- What it does: gives a removable end stop a firm seat on the face of a steel box beam whose wall is only 8 mm thick.
- Origin: on the beam's face, midway across the stop's width, at the face of its upright that carries the buffer. x runs along the beam toward its near end, the way the blow pushes.
- Stop's foot: 70 mm wide in y, from x = −46 to 26. It is held by two M10 screws at x = −32, y = ±22, and located by two 10 mm dowels at x = −14, y = ±10. The dowels are 24 mm long and should sit half in each part.
- Room: a rail strip and a gear rack leave y = ±40 free. Both reach only the right-hand stop: the strip lies on the beam's face along y = −40, up to x = −25.5, and the rack passes 19 mm above the face.
- Forces at a full blow: 16 kN along x through the dowels, and 7 kN pull on each screw.
- The seat stays on the beam for life; 80 are needed yearly.

On its own, the beam's wall is too thin to hold dowels and screws well. A welded S235 plate adds the missing depth.

Its thickness comes from the dowels: half of 24 mm is 12 mm. Each dowel then presses on its hole with 8,000 / (10 x 12) = 67 MPa, where the 8 mm wall alone would see 100 MPa. The beam's wall closes the holes behind, so the dowels cannot fall through. The M10 threads run on through the wall for 20 mm in all, twice their diameter.

The outline is the foot's plus 3 mm all round, 78 x 76 mm. The foot rests fully on it, and 2 mm remain free on each side in y. Corners of 5 mm let the weld run round them. A weld with a 3 mm throat needs 4.2 mm beside the plate, so at the right-hand stop it is left out for the 24 mm where the rail strip lies only 2 mm away. The two ends alone, 66 mm each, would hold: a full blow brings them 16,000 / (2 x 66 x 3) = 40 MPa in shear and (2 x 7,000 x 58 + 16,000 x 12) / (78 x 66 x 3) = 65 MPa from prying, where such a weld bears about 200 MPa.

The blank is laser-cut. Threads and dowel holes are made after welding, when the plate no longer moves.

The part in build123d (millimetres):

```python
"""Y stop pad."""

from collections import namedtuple
from build123d import *

Thread = namedtuple("Thread", "pitch core clear sink head key")
METRIC = {5: Thread(0.8, 4.2, 5.5, 10, 8.5, 4), 6: Thread(1, 5, 6.6, 11, 10, 5), 8: Thread(1.25, 6.8, 9, 15, 13, 6),
          10: Thread(1.5, 8.5, 11, 18, 16, 8), 12: Thread(1.75, 10.2, 13.5, 20, 18, 10),
          16: Thread(2, 14, 17.5, 26, 24, 14), 20: Thread(2.5, 17.5, 22, 33, 30, 17)}
LEAD_IN = 0.5
KNOCK_OUT = {8: 5, 10: 6.6}  # the hole behind a dowel's shoulder, which vents it and takes a drift
FLOAT = 2  # how far a screw and its washer can shift each way in a floating hole
DOWEL_SLOT_RUN, DOWEL_SLOT_PLAY = 2, 0.04  # the room of a dowel in its slot, along y and across
Holes = namedtuple("Holes", "kind size spots face depth sink fine", defaults=(0, 0))
COUNTERBORED = "sunk", "floating"


def level(z):
    return Plane.XY.offset(z)


def grid(xs, ys):
    return [(x, y) for x in xs for y in ys]


def pair(distance, middle=0):
    return [middle - distance / 2, middle + distance / 2]


def oblong(x0, x1, y0, y1):
    return [(x0, y0), (x1, y0), (x1, y1), (x0, y1)]


def tap_drill(holes):
    return holes.size - holes.fine if holes.fine else METRIC[holes.size].core


def clear_size(holes):
    return METRIC[holes.size].clear if holes.kind != "floating" else holes.size + 2 * FLOAT


def sink_size(holes):
    return METRIC[holes.size].sink if holes.kind != "floating" else 2 * (holes.size + FLOAT)


def drilled_depth(holes):
    return holes.depth + 3 * METRIC[holes.size].pitch


Y_STOP_W = 70
Y_FOOT_FROM = -46
Y_FOOT_TO = 26
Y_PAD_T = 12
Y_PAD_RIM = 3
Y_STOP_SCREWS, Y_STOP_DOWELS = grid([-32], pair(44)), grid([-14], pair(20))  # the dowels take the blow, the screws its prying
Y_STOP_PAD_HOLES = [Holes("tap", 10, Y_STOP_SCREWS, level(Y_PAD_T), Y_PAD_T), Holes("ream", 10, Y_STOP_DOWELS, level(Y_PAD_T), Y_PAD_T)]
BELOW = (Align.CENTER, Align.CENTER, Align.MAX)


def dowel_slots(holes):
    for lead_in, depth, taper in ((0, holes.depth, 0), (LEAD_IN, LEAD_IN, 45)):
        with BuildSketch(holes.face) as mouth, Locations(*holes.spots):
            SlotCenterToCenter(DOWEL_SLOT_RUN, holes.size + DOWEL_SLOT_PLAY + 2 * lead_in, rotation=90)
        extrude(mouth.sketch, amount=-depth, taper=taper, mode=Mode.SUBTRACT)


def drill(*patterns):
    """Cuts hole patterns into the part being built."""
    for holes in patterns:
        if holes.kind == "slot":
            dowel_slots(holes)
            continue
        radius = holes.size / 2
        with Locations(*[holes.face.location * Pos(*spot) for spot in holes.spots]):
            if holes.kind in COUNTERBORED:
                CounterBoreHole(clear_size(holes) / 2, sink_size(holes) / 2, holes.sink, holes.depth)
            elif holes.kind == "dowel":
                CounterBoreHole(KNOCK_OUT[round(holes.size)] / 2, radius, holes.sink, holes.depth)
                with Locations((0, 0, -holes.sink)):
                    Cone(radius / 2, radius, 0.3 * radius, align=BELOW, mode=Mode.SUBTRACT)
            else:
                radius = METRIC[holes.size].clear / 2 if holes.kind == "clear" else radius
                Cylinder(radius, holes.depth, align=BELOW, mode=Mode.SUBTRACT)
            if holes.kind == "blind":
                Cylinder(tap_drill(holes) / 2, drilled_depth(holes), align=BELOW, mode=Mode.SUBTRACT)
            if holes.kind in ("ream", "dowel"):
                Cone(radius, radius + LEAD_IN, LEAD_IN, align=BELOW, mode=Mode.SUBTRACT)


outline = oblong(Y_FOOT_FROM - Y_PAD_RIM, Y_FOOT_TO + Y_PAD_RIM, *pair(Y_STOP_W + 2 * Y_PAD_RIM))
thickness = Y_PAD_T
radius = 5
holes = Y_STOP_PAD_HOLES
window = 0

with BuildPart() as piece:
    with BuildSketch() as sketch:
        Polygon(*outline, align=None)
        if radius:
            fillet(sketch.vertices(), radius)
        if window:
            RectangleRounded(window, window, 20, mode=Mode.SUBTRACT)
    extrude(amount=thickness)
    drill(*holes)

result = piece.part
```
